- Closes the service window of a floor scrubber's dirty-water tank, lets dirty air in and clean air out, and carries the float valve. Pulled out by hand for rinsing.
- Datum: the air outlet's axis, on the gasket's outer face; the tank lies in front.
- Gasket: opening 50 × 198 mm, from 122 below to 76 above the datum, corner radius 8; flange 68 × 218. From 4.7 to 7.2 mm in front of the datum, a soft lip narrows the opening by up to 1.2 mm a side.
- Two soft port seals press from behind, at the datum and 56 above. Their lips are 45 mm across, stand 1.4 mm behind the gasket's face and should bend 1 to 2 mm.
- Float valve: an HDPE riser of 22 mm bore, upright, 32.5 mm in front; it joins 16 mm below the datum.
- Handle column behind: 50 mm diameter, axis 42.5 mm back.
- Room in front: 70 mm. Everything must pass the opening.
- Incoming water must not hit the float. Pull up to 60 N.
- Dirty water. 4,000 a year.

The riser has to be joined for good, so the plate is HDPE too and can be welded to it. It is injection moulded; the hole over the float and the finger holes are drilled.

A 3 mm plate puts its back face where the port seals' lips bend 1.6 mm. In front, a rim 11 mm deep plugs into the gasket with 0.2 mm to spare all round, and bends the gasket's lip by 0.8 mm, which seals and grips it. The rim is about as thick as the plate, so both shrink alike and the plate stays flat.

Air leaves by a passage 24 mm square that runs forward over the float, with a 22 mm hole in its floor. Above it, the water enters a spout that tapers from a 22 mm bore to a closed end. Windows in its sides, 12 mm high, throw the water left and right, away from the float.

For pulling there are two loops with 20 mm finger holes. They stand 29 mm either side of the centre and end 11.5 mm short of the column's axis, so they clear the column by 5 mm when the tank is on the machine.

The model, in CadQuery:

```python
"""Port plate. It plugs into the tank's gasket and pulls out by its two finger loops, with the float, for rinsing.
Water comes in through the upper port and is thrown to the sides; air leaves through the lower one, over the float's seat.
Millimetres; z is up and the front is toward -y. The brief's datum lies at (0, -76.5, 694)."""

import math
import cadquery as cq

FRONT = (0, -1, 0)
WALL = 2.5
PLATE = 3
BACK_Y = -78
AIR_Z = 694
INLET_Z = 750
WINDOW = (-27, 27, 570, 772, 10)
PORT_PLATE = (-34, 34, 562, 780, 12)
GASKET = 1.5
PORT_PLUG = 11
GASKET_BORE = 2
LOOP_AT, LOOP_R, FINGER_D = (29, 600), 15, 20
FLOAT_Y = -109
SEAT_D = 22
SHELF_Z = 678
PORT_FACE = -BACK_Y - GASKET


def plan(x0, x1, z0, z1, r=0, inset=0, depth=0):
    """The wire of a rounded rectangle in x and z, moved inward by inset, at depth toward the front."""
    r = r and r - inset
    wire = cq.Workplane("XZ", origin=((x0 + x1) / 2, -depth, (z0 + z1) / 2)).rect(
        x1 - x0 - 2 * (inset + r), z1 - z0 - 2 * (inset + r)
    )
    return (wire.offset2D(r) if r else wire).val()


def block(corners, start, end, draft=1, inset=0):
    """A drafted extrusion toward the front that narrows from start to end."""
    taper = abs(end - start) * math.tan(math.radians(draft))
    wires = [plan(*corners, inset=inset, depth=start), plan(*corners, inset=inset + taper, depth=end)]
    return cq.Workplane(obj=cq.Solid.makeLoft(wires, True))


def peg(at, d, length, draft):
    """A round boss or hole toward the front, d across where it starts; it narrows by its draft."""
    far = d / 2 - length * math.tan(math.radians(draft))
    return cq.Workplane(obj=cq.Solid.makeCone(d / 2, far, length, cq.Vector(*at), cq.Vector(*FRONT)))


SEAT_DRAFT = 0.6
LOOP_Y = PLATE - PORT_FACE + FINGER_D / 2 + 3


def air_way(inset=0):
    return block((-12, 12, SHELF_Z + PLATE, AIR_Z + 11, 3), PORT_FACE - PLATE, 16 - FLOAT_Y - inset, SEAT_DRAFT, inset)


def float_shelf():
    return block((-14.2, 14.2, SHELF_Z - 0.3, SHELF_Z + 7), PORT_FACE, 19 - FLOAT_Y, SEAT_DRAFT)


def spout_bore():
    return peg((0, PLATE - PORT_FACE, INLET_Z), 22, 34.5, 3)


back, plug, (x, z) = PORT_FACE - PLATE, GASKET_BORE + 0.2, LOOP_AT

# as thick as the plate, so that both shrink alike
rim = (
    block(WINDOW, PORT_FACE, PORT_FACE + PORT_PLUG, 1, plug)
    .edges("<Y")
    .fillet(1)
    .cut(block(WINDOW, PORT_FACE, PORT_FACE + PORT_PLUG, -1, plug + PLATE + 0.2))
)

loop = (
    cq.Workplane("YZ")
    .polyline([
        (-back, z - LOOP_R - 0.5),
        (LOOP_Y + LOOP_R, z - LOOP_R + 0.5),
        (LOOP_Y + LOOP_R, z + LOOP_R - 0.5),
        (-back, z + LOOP_R + 0.5),
    ])
    .close()
    .extrude(2 * x, both=True)
    .edges("|X and >Y")
    .fillet(LOOP_R - 1)
)
loops = (
    block((x - 1.5, x + 1.5, z - 2 * LOOP_R, z + 2 * LOOP_R), back, back - 2 * LOOP_R, 0.6)
    .intersect(loop)
    .mirror("YZ", union=True)
)

spout_windows = block(
    (7, 20, INLET_Z - 6, INLET_Z + 6), PORT_FACE + 8, PORT_FACE + 35, -1
).mirror("YZ", union=True)

seat = cq.Workplane("XY", origin=(0, FLOAT_Y, SHELF_Z - 0.2)).circle(SEAT_D / 2).extrude(5)
fingers = cq.Workplane("YZ").center(LOOP_Y, z).circle(FINGER_D / 2).extrude(x + 2, both=True)

plate = (
    block(PORT_PLATE, back, PORT_FACE, 1)
    .union(rim)
    .union(loops)
    .union(air_way(-WALL))
    .union(float_shelf())
    .union(peg((0, -PORT_FACE, INLET_Z), 27, 34, 1))
    .cut(air_way())
    .cut(spout_bore())
    .cut(spout_windows)
    .cut(seat)
    .cut(fingers)
)

result = plate
```
